A dark panel closes a truck's nose between its hood and the ledge below. 300 a year, indoors. Datum: y = 0 at the front edge of the frame's arch, 0.5 behind the hood's rear edge, nose toward -y; z from the floor; mm.

- It is bonded inside the 3 mm hood. The hood's outside is 393 half wide and 244 deep at z = 200, and 391 and 241 at z = 340. Its plan, in shares of these: (0, 1), (0.3, 0.97), (0.55, 0.89), (0.72, 0.775), (0.85, 0.57), (0.94, 0.31), (1, 0).
- The hood's lower edge starts at z = 178 and climbs 36° toward the nose. Lights lie on the panel below it, down to a line from z = 171 at 33°. Their 4 mm leads pass at x = 0, z = 340 and x = ±305, z = 290.
- The ledge is at z = 137.
- A scanner with its plug fills x = -85 to 58 up to z = 217. Its pod, 228 wide and up to z = 259 at the root, should stand out from the panel. The pod is bonded to the panel, and its two feet, screwed to the ledge, also hold down the hood's lower end.

The panel is large, thin and curved. It carries lights and a pod, and it ties the hood to the pod's feet. Vacuum-formed ABS suits that at 300 a year: one tool, then trimming on a router.

Its outer face follows the hood's inside with 0.15 mm left for glue, and the wall is 3 mm. It reaches up to z = 368. At the nose the hood's edge is near 353, so about 15 mm remain for the bond, and more toward the sides. It stops 0.5 above the ledge and, flush with the hood, 0.5 short of the arch.

To let the pod stand out, the face draws back by up to 40 mm. The recess begins at the lights' lower line, so they keep a full seat, and reaches its depth 95 mm below. On each side it runs out over 35 mm into a crease that leans inward by 23°.

A notch 206 wide and up to z = 240 passes over scanner and plug, and the pod hides its edge. Three Ø10 holes take the lights' leads.

CAD program (CadQuery, mm):

```python
"""Skirt."""

import math
import cadquery as cq

LEDGE_Z = 137
HOOD_WALL, GLUE, HOOD_GAP = 3, 0.15, 0.5
HULL_ROWS = [(394, 243, 90), (393, 244, 200), (391, 241, 340), (387, 229, 480), (379, 206, 630), (368, 178, 750), (354, 153, 830), (333, 127, 890), (305, 100, 935), (268, 74, 966), (220, 50, 987), (170, 32, 1000)]
HULL_PLAN = [(0, 1), (0.3, 0.97), (0.55, 0.89), (0.72, 0.775), (0.85, 0.57), (0.94, 0.31), (1, 0), (1.035, -0.35)]
STRIP_Z, STRIP_SLOPE = 171, 33  # lower edge of the lights
LIGHT_LEADS, LIGHT_LEAD_D = [(305, 290), (0, 340), (-305, 290)], 10  # x, z
SKIRT_TOP, SCANNER_NOTCH = 368, (206, 240, 25)  # width, top and corner radius; it passes over the scanner and its plug
SCOOP, SCOOP_CREASE, SCOOP_LEAN, SCOOP_FADE = 40, (371, LEDGE_Z), 23, 35  # recess round the scanner; it ends in a crease that leans inward from this x, z, and is so wide


def ease(t):
    t = min(max(t, 0), 1)
    return t * t * (3 - 2 * t)


def hull_face(depth):
    """The skirt's surface, offset inward by depth."""
    plan = cq.Edge.makeSpline([cq.Vector(-x, -y, 0) for x, y in HULL_PLAN[:0:-1]] + [cq.Vector(x, -y, 0) for x, y in HULL_PLAN])
    profile = cq.Edge.makeSpline([cq.Vector(*row) for row in HULL_ROWS])
    columns, rows, high = 121, 30, 0.32

    def point(p, r):
        x, y, z = p.x * r.x, p.y * r.y, r.z
        under = (STRIP_Z - y * math.tan(math.radians(STRIP_SLOPE)) - z) / 95
        end = (SCOOP_CREASE[0] - (z - SCOOP_CREASE[1]) * math.tan(math.radians(SCOOP_LEAN)) - abs(x)) / SCOOP_FADE
        return cq.Vector(x, y + SCOOP * ease(under) * ease(end) * ease(-y / 60), z)

    def sunk(p, dp, r, dr):
        at = point(p, r)
        along = (point(p + dp * 1e-4, r) - at).normalized()
        up = (point(p, r + dr * 0.01) - at).normalized()
        return at - along.cross(up).normalized() * depth

    across = [(plan.positionAt(i / (columns - 1)), plan.tangentAt(i / (columns - 1))) for i in range(columns)]
    levels = [(profile.positionAt(high * k / (rows - 1)), profile.tangentAt(high * k / (rows - 1))) for k in range(rows)]
    curves = [cq.Edge.makeSpline([sunk(*p, *r) for p in across], parameters=list(range(columns))) for r in levels]
    loft = cq.Solid.makeLoft([cq.Wire.assembleEdges([curve]) for curve in curves])
    return cq.Workplane(obj=loft).faces("%BSPLINE").val()


def hull(depth):
    """All that lies behind that surface."""
    return cq.Workplane(obj=cq.Solid.extrudeLinear(hull_face(depth), cq.Vector(0, 400, 0)))


def hood_room(low, high):
    return (
        cq.Workplane("XY")
        .box(1000, 400 - HOOD_GAP, high - low, centered=(True, False, False))
        .translate((0, -400, low))
    )


def scanner_notch():
    width, top, radius = SCANNER_NOTCH
    bottom = LEDGE_Z - 5
    return (
        cq.Workplane("XZ")
        .moveTo(0, (bottom + top) / 2)
        .rect(width, top - bottom)
        .extrude(300)
        .edges("|Y and >Z")
        .fillet(radius)
    )


light_leads = cq.Workplane("XZ").pushPoints(LIGHT_LEADS).circle(LIGHT_LEAD_D / 2).extrude(300)

skirt = (
    hull(HOOD_WALL + GLUE)
    .intersect(hood_room(LEDGE_Z + HOOD_GAP, SKIRT_TOP))
    .cut(hull(2 * HOOD_WALL + GLUE))
    .cut(scanner_notch())
    .cut(light_leads)
)

result = skirt
```
